This fixed foot carries a welding robot on its vertical axis and houses its sockets; 1,200 are needed a year. Heights are from the floor, positions from the axis with y rearward: it stands on a 20 mm plate with M16 bolts at (±193, 168) and (0, −247), and takes 2 kN m of tipping. A gear column, 110.02 mm in diameter with eight M12 threads on an 84 mm circle, seats at 107 mm; its bearing shim rests at 110 mm, and below that an oil seal's wear ring of 119.06 mm bore sits at 96 to 109.5 mm. At (0, −130) an 80 mm stop ring, 40 mm high, holds a pin that takes 13 kN sideways and stands on a 16 mm foot at 27 mm; turning parts sweep a 146 mm radius above 98 mm and a wider one above 180 mm, and a 232 × 124 mm socket plate faces rearward, centred 92 mm high.

The base doesn't move, so its weight costs little and stiffness matters. I choose sand-cast iron with one core, milled on three sides.

The top is 9 mm thick at 95 mm height, clear of the turning parts. Seven ribs, 10 mm wide at their roots, run from the central boss towards the rim and carry the tipping load to the bolts.

The column enters a 110.05 mm bore only 3 mm deep: this centres it, while screws from below clamp it. A groove in the seat takes an O-ring, so oil can't creep under the column. Outside, the boss is machined to 119 mm for the wear ring.

The stop has an 80 mm well. Below it, a 32 mm bore leaves the pin room to tilt, and a 20 mm bore holds its foot.

The socket box rises to 169 mm, with a rear window and a top one for service. Both have 2 mm rebates, so plate and lid seat on metal and squeeze their gaskets by a fixed amount.

The part in CadQuery (millimetres):

```python
"""Base."""

import math
import cadquery as cq

PLATE = 20
DRAFT = 1.2
STOCK = 3
LEAD_IN = 0.5
FIRM = 0.02
CORD_GROOVE = (4, 2.3)  # width and depth for an O-ring of 3 mm cord
PITCH = {3: 0.5, 4: 0.7, 5: 0.8, 6: 1, 8: 1.25, 10: 1.5, 12: 1.75, 16: 2}
CLEAR = {3: 3.4, 4: 4.5, 5: 5.5, 6: 6.6, 8: 9, 10: 11, 12: 13.5, 16: 18}
SINK = {3: 6.5, 4: 8, 5: 10, 6: 11, 8: 15, 10: 17.5, 12: 20}
CENTRE = ((0, 0),)


def polar(r, angle, about=(0, 0)):
    return about[0] + r * math.cos(math.radians(angle)), about[1] + r * math.sin(math.radians(angle))


def ring(r, count, start=0, about=(0, 0)):
    return [polar(r, start + 360 * k / count, about) for k in range(count)]


def both_y(*points):
    return [(x, side * y, *rest) for x, y, *rest in points for side in (1, -1)]


def both_x(*points):
    return [(side * x, y, *rest) for x, y, *rest in points for side in (1, -1)]


def laid(points, about):
    """A pattern moved to about."""
    return [(about[0] + x, about[1] + y, *rest) for x, y, *rest in points]


def corners(x0, x1, y0, y1, r):
    return [(x, y, r) for x in (x0 + r, x1 - r) for y in (y0 + r, y1 - r)]


BASE_TOP, BASE_WALL, BASE_BOSS = 95, 9, 110
BOSS_D, BOSS_FOOT = 119, BASE_TOP + 1  # under the wear ring
BASE_OUTLINE = [(0, 0, 225), *both_x((191, 174, 34))]
BASE_ROOM = [(0, 0, 215), *both_x((125, 178, 20))]
BASE_NOSE = [(0, -247, 26), (0, -226, 34)]
BASE_BOLTS, BOLT_SEAT, BOLT_SINK = [*both_x((193, 168)), (0, -247)], 70, 38
GUIDE_HOLES, BASE_PADS = both_x((190, 30)), both_x((178, 122))
BOX_OUTLINE, BOX_TOP, BOX_FACE = corners(-135, 135, 150, 350, 18), 168, 345
BOX_ROOM, BOX_ROOF = corners(-127, 127, 158, 333, 12), 160
PANEL_Z = 92
PANEL_WINDOW = corners(-98, 98, -44, 44, 12)
PANEL_SCREWS = both_x(*both_y((105, 55.5), (35, 55.5)))
GASKET_WIDTH = 6
REBATE = 2
LID_AT, LID_Z, LID_OUTLINE, LID_WINDOW = (0, 236), 169, corners(-123, 123, -72, 72, 8), corners(-110, 110, -54, 54, 10)
LID_SCREWS = both_x(*both_y((111, 65.5), (37, 65.5)))
LEDGES, LEDGE_Z, LEDGE_FOOT, LEDGE_SPOT = both_x((96, 228)), 40, 25, 20  # for the earth bar and the harness clamp, under the lid's window
COLUMN = [(110 + FIRM, 107, 197), (126, 197, 206), (190, 206, 236), (55, 236, 267)]
COLUMN_SEAT = 110.05
COLUMN_RING = 100
COLUMN_SCREWS = ring(42, 8, 22.5)
TURN_STOP = (0, -130)
STOP_BORES = [(80, BASE_TOP, 54), (32, 54, 38), (20, 38, 27)]


def hull(circles, plane="XY", offset=0, grow=0):
    """The outline of a band drawn tight round circles (x, y, r)."""
    outline = cq.Workplane(plane).workplane(offset=offset)
    farthest = [max(circles, key=lambda c: c[0] * math.cos(a) + c[1] * math.sin(a) + c[2]) for a in (math.radians(k + 0.5) for k in range(360))]
    touched = [c for k, c in enumerate(farthest) if c != farthest[k - 1]]
    if not touched:
        x, y, r = farthest[0]
        return outline.moveTo(x, y).circle(r + grow)
    pairs = zip(touched, touched[1:] + touched[:1])
    normals = [math.degrees(math.atan2(b[1] - a[1], b[0] - a[0]) - math.acos((a[2] - b[2]) / math.dist(a[:2], b[:2]))) for a, b in pairs]
    outline = outline.moveTo(*polar(touched[-1][2] + grow, normals[-1], touched[-1]))
    for k, circle in enumerate(touched):
        start, sweep, r = normals[k - 1], (normals[k] - normals[k - 1]) % 360, circle[2] + grow
        outline = outline.lineTo(*polar(r, start, circle))
        outline = outline.threePointArc(polar(r, start + sweep / 2, circle), polar(r, start + sweep, circle))
    return outline.close()


def lump(circles, z0, z1, edge=0, grow=0, draft=DRAFT):
    """A cast body that narrows from z0 to z1, where its edge is rounded."""
    body = hull(circles, grow=grow).extrude(abs(z1 - z0), taper=draft)
    if edge:
        body = body.edges(">Z").fillet(edge)
    if z1 < z0:
        body = body.mirror("XY")
    return body.translate((0, 0, z0))


def bosses(r, z0, z1, at, edge=0):
    return [lump([(x, y, r)], z0, z1, edge, draft=2) for x, y in at]


def slab(circles, z0, z1, plane="XY", grow=0):
    return hull(circles, plane, z0, grow).extrude(z1 - z0)


def bore(d, z0, z1, at=CENTRE, plane="XY"):
    return cq.Workplane(plane).workplane(offset=z0).pushPoints(at).circle(d / 2).extrude(z1 - z0)


def seat(d, z0, z1, at=CENTRE):
    """A fitted bore with a lead-in at its mouth, z0."""
    body = revolved([(0, z0), (d / 2 + LEAD_IN, z0), (d / 2, z0 - LEAD_IN), (d / 2, z1), (0, z1)])
    return body.newObject([body.val().moved(cq.Location((x, y, 0))) for x, y in at])


def tap(d, z0, z1, at=CENTRE):
    """A blind thread from z0 to z1, drilled two pitches deeper."""
    pitch = PITCH[d]
    return bore(d, z0, z1, at).union(bore(d - pitch, z1, z1 + math.copysign(2 * pitch, z1 - z0), at))


def sunk(d, z0, z_head, z1, at):
    """A clearance hole from z0 to z1, counterbored as far as z_head."""
    return bore(SINK[d], z0, z_head, at).union(bore(CLEAR[d], z_head, z1, at))


def revolved(points):
    return cq.Workplane("XZ").polyline(points).close().revolve(360, (0, 0, 0), (0, 1, 0))


def base_room():
    bottom, ceiling = PLATE - STOCK, BASE_TOP - BASE_WALL
    room = lump(BASE_ROOM, bottom, ceiling, 6, draft=2).union(lump(BOX_ROOM, bottom, BOX_ROOF, 5))
    # ribs and bosses under the base
    for body in [
        *bosses(68, ceiling + 1, 72, CENTRE, 3),
        *bosses(30, ceiling + 1, bottom, GUIDE_HOLES),
        *bosses(18, ceiling + 1, 62, BASE_PADS),
        *bosses(52, ceiling + 1, 45, [TURN_STOP], 5),
        *bosses(24, 46, bottom, [TURN_STOP]),
        *[lump([(*polar(62, a), 5), (*polar(222, a), 5)], ceiling + 1, 40, 2) for a in (48, 132, 205, 235, 270, 305, 335)],
        *[lump([(x, y, 9), (1.35 * x, y, 9)], LEDGE_FOOT, LEDGE_Z + STOCK) for x, y in LEDGES],
    ]:
        room = room.cut(body)
    return room


def base_casting():
    bottom = PLATE - STOCK
    base = (
        lump(BASE_OUTLINE, bottom, BASE_TOP, 7)
        .union(lump(BASE_NOSE, bottom, BOLT_SEAT + STOCK, 2))
        .union(lump(BOX_OUTLINE, bottom, BOX_TOP, 8))
        .union(lump([(0, 0, 64)], BASE_TOP - 1, BASE_BOSS + STOCK, draft=2))
        .union(lump(laid(LID_OUTLINE, LID_AT), BOX_TOP - 1, LID_Z + STOCK, grow=1))
        .cut(base_room())
        .cut(lump(laid(LID_WINDOW, LID_AT), LID_Z + STOCK, BOX_ROOF))
    )
    for body in bosses(25, BASE_BOSS + STOCK, 70, CENTRE) + bosses(STOP_BORES[0][0] / 2 - STOCK, BASE_TOP, STOP_BORES[0][2] + STOCK, [TURN_STOP]):
        base = base.cut(body)
    return base


def make_base():
    panel = cq.Plane((0, 0, PANEL_Z), (-1, 0, 0), (0, 1, 0))
    faced = cq.Workplane("XY", origin=(0, 0, PLATE)).box(1000, 1000, LID_Z - PLATE, centered=(True, True, False))
    base = base_casting().intersect(faced)
    # The boss that carries the column, and round it the wear ring of the oil seal
    base = (
        base.cut(revolved([(0, BASE_BOSS), (BOSS_D / 2 - LEAD_IN, BASE_BOSS), (BOSS_D / 2, BASE_BOSS - LEAD_IN), (BOSS_D / 2, BOSS_FOOT), (70, BOSS_FOOT), (70, 120), (0, 120)]))
        .cut(seat(COLUMN_SEAT, BASE_BOSS, COLUMN[0][1]))
        .cut(
            cq.Workplane("XY", origin=(0, 0, COLUMN[0][1]))
            .circle(COLUMN_RING / 2 + CORD_GROOVE[0])
            .circle(COLUMN_RING / 2)
            .extrude(-CORD_GROOVE[1])
        )
        .cut(bore(56, 60, BASE_BOSS))
        .cut(sunk(12, 30, 85, BASE_BOSS, COLUMN_SCREWS))
        .cut(bore(BOLT_SINK, BOLT_SEAT, BASE_TOP, BASE_BOLTS))
        .cut(bore(CLEAR[16], PLATE, BOLT_SEAT, BASE_BOLTS))
        .cut(seat(35, BASE_TOP, PLATE, GUIDE_HOLES))
        .cut(tap(10, BASE_TOP, BASE_TOP - 16, BASE_PADS))
        .cut(seat(*STOP_BORES[0], [TURN_STOP]))
        .cut(bore(*STOP_BORES[1], [TURN_STOP]))
        .cut(bore(*STOP_BORES[2], [TURN_STOP]))
    )
    # Connector box
    return (
        base.cut(slab(corners(-150, 150, -90, 90, 5), BOX_FACE, BOX_FACE + 10, panel))
        .cut(slab(PANEL_WINDOW, BOX_FACE - 18, BOX_FACE, panel))
        .cut(slab(PANEL_WINDOW, BOX_FACE - REBATE, BOX_FACE, panel, GASKET_WIDTH))
        .cut(bore(5, BOX_FACE - 18, BOX_FACE, PANEL_SCREWS, panel))
        .cut(slab(laid(LID_WINDOW, LID_AT), LID_Z - REBATE, LID_Z, grow=GASKET_WIDTH))
        .cut(bore(5, BOX_ROOF - 1, LID_Z, laid(LID_SCREWS, LID_AT)))
        .cut(bore(LEDGE_SPOT, LEDGE_Z, LEDGE_Z + 5, LEDGES))
        .cut(bore(5, LEDGE_FOOT, LEDGE_Z, LEDGES))
    )


result = make_base()
```
